Rear panel of a benchtop instrument's base. Millimetres: x from the centre plane (to the left as seen from outside), z above the bench, depth inward from its outer face.

- Fits between side panels at x ±147.2, above z 21.8 (corner radius 16) and below a lift-off unit at z 183.2.
- M4 threads at (±45, 29), depth 3, and (±139, 166), depth 12.
- Sockets to pass: switch (112, 73) 32×26; inlet (112, 43) 36×28, ears 50×8; fuses (70, 73), (70, 42), diameter 22; serial (-69, 69) 18×9.5, jack screws 25 apart; network (-98, 66.5) 16×18; USB (-122.5, 68.5) 16×22.
- USB socket 7.5×16 at (28.5, 65.5), depth 10, for plugs up to 20×34 round (28.5, 57.5); the steel wall behind the panel, at depth 3, has a 29×43 opening there.
- Air passes at x ±110.5, z 137 to 175.5; x ±68, z 95 to 127; and 20×16 at (-69.5, 39), (-103.5, 39).
- A knob sweeps x ±119 above z 180.5.
- Mains inside; 3,000 a year; any mould must be one-pull.

One moulding shot forms every hole for sockets and air. The panel is a 3 mm plate of PC-ABS V0, which stops burning by itself in front of mains parts.

- **Air slots:** 7 mm wide, mostly at 10 mm pitch, which opens 70% of the width. Cross bars keep each slot to 37 mm at most; without them the 3 mm strips in the middle would stand free over 77 mm.
- **Screws:** the lower pair goes straight through the plate. The upper threads lie 12 mm in, so two wells take those heads down to 9.5 mm, on a 2.5 mm floor.
- **Deep USB socket:** a recess of 23 × 37 mm, 10 mm deep, lets the plug's body in.
- **Mains openings:** 0.5 mm clear round switch, inlet and fuses.
- **Top edge:** cut down to z = 178 over x ±122, which clears the knob by 2.5 mm below and 3 mm beside.

Wells and recess taper by 2° along the pull.

The model, in CadQuery:

```python
"""Rear panel: x from the centre plane, to the left as seen from outside; y up from the bench; z inward from the outer face."""

import cadquery as cq

SEAM = 183
WALL = 3
GAP = 0.4
PANEL_X, PANEL_Z, NOTCH_X, NOTCH_Z = 147, 22, 122, (178, 202)
VENT_PITCH, VENT_W = 10, 7
SWITCH, INLET, INLET_EARS, FUSES = (112, 73), (112, 43), 42, [(70, 73), (70, 42)]
SERIAL, NETWORK, USB_PAIR, DONGLE = (-69, 69), (-98, 66.5), (-122.5, 68.5), (28.5, 65.5)
DONGLE_WELL, LOW_VENTS = (28.5, 57.5), [(-69.5, 39), (-103.5, 39)]
WELL_SCREWS, REAR_SCREWS, WELL_DEPTH = [(-139, 166), (139, 166)], [(-45, 29), (45, 29)], 12
SIDES = (-1, 1)


def clearance(d):
    return {3: 3.4, 4: 4.5, 5: 5.5}[d]


def pad(size, r, z0, z1, taper=0, spot=(0, 0)):
    """A rectangle with round corners, drawn at z0, that runs to z1 and narrows by the taper."""
    outline = cq.Sketch().rect(*size).vertices().fillet(r)
    return cq.Workplane(origin=(*spot, z0)).placeSketch(outline).extrude(z1 - z0, taper=taper)


def rod(d, z0, z1, taper=0, spots=((0, 0),)):
    """The same with circles."""
    return cq.Workplane(origin=(0, 0, z0)).pushPoints(spots).circle(d / 2).extrude(z1 - z0, taper=taper)


def vents():
    """Lower and upper ends of the slots in each column of the rear panel."""
    columns = {13: [(134, 152)], 12: [(134, 171)], 11: [(134, 151), (154, 171)], 7: [(94, 111), (114, 151), (154, 171)], 6: [(94, 131), (134, 171)]}
    return [(k * VENT_PITCH, *ends) for k in range(-13, 14) for ends in columns[13 if abs(k) == 13 else (12 if abs(k) > 7 else 6) + (k % 2) * (-1 if abs(k) > 7 else 1)]]


panel = (
    cq.Workplane(origin=(0, PANEL_Z, 0))
    .box(2 * PANEL_X, SEAM - GAP / 2 - PANEL_Z, WALL, centered=(True, False, False))
    .edges("|Z")
    .edges("<Y")
    .fillet(16)
    .cut(pad((2 * NOTCH_X, 40), 2, 0, WALL, spot=(0, NOTCH_Z[0] + 20)))
    .union(rod(15.6, WALL, WELL_DEPTH, 2, WELL_SCREWS))
    .cut(rod(11.6, 0, WELL_DEPTH - 2.5, 2, WELL_SCREWS))
    .cut(rod(clearance(4), 0, WELL_DEPTH, spots=WELL_SCREWS + REAR_SCREWS))
    .union(pad((27, 41), 5, WALL, WELL_DEPTH, 2, DONGLE_WELL))
    .cut(pad((23, 37), 3, 0, WELL_DEPTH - 2, 2, DONGLE_WELL))
)

for spot, size in ((SWITCH, (33, 27)), (INLET, (37, 29)), (NETWORK, (17, 19)), (USB_PAIR, (17.5, 23)), (DONGLE, (8.5, 16.5)), (SERIAL, (22, 13))):
    panel = panel.cut(pad(size, 1, 0, WELL_DEPTH, spot=spot))

openings = cq.Workplane().pushPoints(FUSES).circle(11.5)
for x, low, high in vents() + [(x + s * 5.5, z - 8, z + 8) for x, z in LOW_VENTS for s in SIDES]:
    openings = openings.moveTo(x, (low + high) / 2).slot2D(high - low, VENT_W, 90)
for spot, size in ((INLET, (INLET_EARS + 9, 9)), (SERIAL, (33, 8))):
    openings = openings.moveTo(*spot).slot2D(*size)

result = panel.cut(openings.extrude(WELL_DEPTH))
```
